- Holds a drone's camera under the nose, on four rubber dampers.
- Datum: the belly's underside is z = 0; the origin is on the centreline, y toward the tail.
- Fixing through the belly into the frame: M3 at (±17, 1) and (±17, 44); M4 at (±21, 83), shared with posts below.
- Dampers: 8 mm necks that snap into holes with an edge 2 mm thick. Their lower ends sit at (±58, ±50, -53), and each axis leans 45° inward and upward to the camera's plate.
- The camera lead leaves the belly at (0, 16).
- Keep clear: air inlets from x = ±30.5 outward, y = 46 to 74.
- Load: camera, plate and connector weigh 1.05 kg together; 10 g in a hard landing.
- Outdoors; 300 a year.

Four slanted damper seats and a flat fixing face can all come from one blank. The bracket is 2 mm 5052-H32, which bends without cracking, laser-cut and folded along lines parallel to x.

Each of the four struts bends down 45° at its root, runs 48 mm, and turns another 90° at its tip. The tips then reach back under the camera's plate, so the weight presses on the dampers instead of pulling them out of their holes.

Between the rear struts a flat tail, 56 mm wide, runs back to the M4 posts. It spreads the load over six screws and stays 2.5 mm clear of the inlets. A slot of 20 x 74 mm in the middle lets the camera lead through.

The narrowest place is a strut's root, 11 mm wide. At 10 g it carries 26 N about 22 mm away, which is 77 MPa in bending and about 100 with the twist. That is roughly half of the sheet's yield.

The part in CadQuery (millimetres):

```python
"""Camera bracket. Here z = 0 is the underside of its flat part, 2 mm below the belly.

MOUNT_SCREWS and BELLY_LEGS count y from the aircraft's own origin, 126 mm behind the bracket's.
"""

import math
import cadquery as cq

CLEAR_D = 3.4
MOUNT_Y, SHEET_T, BEND_R, BEND_K, BRACKET_TAIL = -126, 2, 2, 0.38, 28
MOUNT_HALF = 28
STRUT_L = 48
STRUT_TIP = 28
DAMPER_AT = 19
DAMPER_X = 58
DAMPER_NECK = 8
MOUNT_SCREWS = [(s * 17, y) for y in (-125, -82) for s in (1, -1)]
BELLY_LEG_X = 21
BELLY_LEG_YS = (-43, 57)
BELLY_LEGS = [(s * BELLY_LEG_X, y) for y in BELLY_LEG_YS for s in (1, -1)]


def allowance(angle):
    return math.radians(abs(angle)) * (BEND_R + BEND_K * SHEET_T)


def flange_place(bends):
    """Where the flat's coordinates lie beyond these bends, each (y where it starts, angle down)."""
    place = cq.Location((0, 0, 0))
    for y, angle in bends:
        place = (
            place
            * cq.Location((0, y, -BEND_R), (1, 0, 0), -angle)
            * cq.Location((0, -y - allowance(angle), BEND_R))
        )
    return place


def bend(x0, x1, y, angle):
    """The sheet between x0 and x1, bent down from y."""
    return (
        cq.Workplane("XZ", origin=(0, y, 0))
        .moveTo((x0 + x1) / 2, SHEET_T / 2)
        .rect(x1 - x0, SHEET_T)
        .revolve(angle, (0, -BEND_R), (-1, -BEND_R))
    )


STRUT_FROM = MOUNT_HALF + allowance(45)
STRUT_TO = STRUT_FROM + STRUT_L
TIP_FROM = STRUT_TO + allowance(90)
BRACKET_BENDS = [(MOUNT_HALF, 45), (STRUT_TO, 90)]

inner, outer, knee = DAMPER_X - 9, DAMPER_X + 9, STRUT_TO - 5
tail = BELLY_LEG_YS[0] - MOUNT_Y + 7

# Flat part, with its tail between the front struts
half = [
    (34, 6 - MOUNT_HALF),
    (34, -MOUNT_HALF),
    (45, -MOUNT_HALF),
    (45, MOUNT_HALF),
    (34, MOUNT_HALF),
    (34, MOUNT_HALF - 6),
    (BRACKET_TAIL, MOUNT_HALF - 6),
    (BRACKET_TAIL, tail),
]
window = (
    cq.Workplane("XY")
    .box(20, 74, SHEET_T, centered=(True, True, False))
    .edges("|Z")
    .fillet(6)
    .translate((0, 42, 0))
)
mount = (
    cq.Workplane("XY")
    .polyline(half + [(-x, y) for x, y in reversed(half)])
    .close()
    .extrude(SHEET_T)
    .edges("|Z")
    .filter(lambda e: abs(abs(e.Center().y) - (MOUNT_HALF - 6)) < 0.01)
    .fillet(2.5)
    .edges("|Z and >Y")
    .fillet(6)
    .pushPoints([(x, y - MOUNT_Y) for x, y in MOUNT_SCREWS])
    .circle(CLEAR_D / 2)
    .cutBlind(SHEET_T)
    .pushPoints([(x, y - MOUNT_Y) for x, y in BELLY_LEGS[:2]])
    .circle(4.5 / 2)
    .cutBlind(SHEET_T)
    .cut(window)
)

# One strut and its damper tip, drawn flat
strut = (
    cq.Workplane("XY")
    .polyline([
        (34, STRUT_FROM),
        (45, STRUT_FROM),
        (45, STRUT_FROM + 3),
        (outer, knee),
        (outer, STRUT_TO),
        (inner, STRUT_TO),
        (inner, knee),
        (34, STRUT_FROM + 3),
    ])
    .close()
    .extrude(SHEET_T)
    .edges("|Z")
    .filter(lambda e: STRUT_FROM + 1 < e.Center().y < STRUT_TO - 1)
    .fillet(5)
)
tip = (
    cq.Workplane("XY")
    .moveTo(DAMPER_X, TIP_FROM + STRUT_TIP / 2)
    .rect(outer - inner, STRUT_TIP)
    .moveTo(DAMPER_X, TIP_FROM + DAMPER_AT)
    .circle(DAMPER_NECK / 2)
    .extrude(SHEET_T)
    .edges("|Z and >Y")
    .fillet(7)
)

# Folded leg, repeated at the four corners
strut_place = flange_place(BRACKET_BENDS[:1])
leg = (
    bend(34, 45, *BRACKET_BENDS[0])
    .union(cq.Workplane(obj=strut.val().moved(strut_place)))
    .union(cq.Workplane(obj=bend(inner, outer, *BRACKET_BENDS[1]).val().moved(strut_place)))
    .union(cq.Workplane(obj=tip.val().moved(flange_place(BRACKET_BENDS))))
)
left = leg.mirror("YZ")

result = (
    mount
    .union(leg)
    .union(left)
    .union(leg.mirror("XZ"))
    .union(left.mirror("XZ"))
)
```
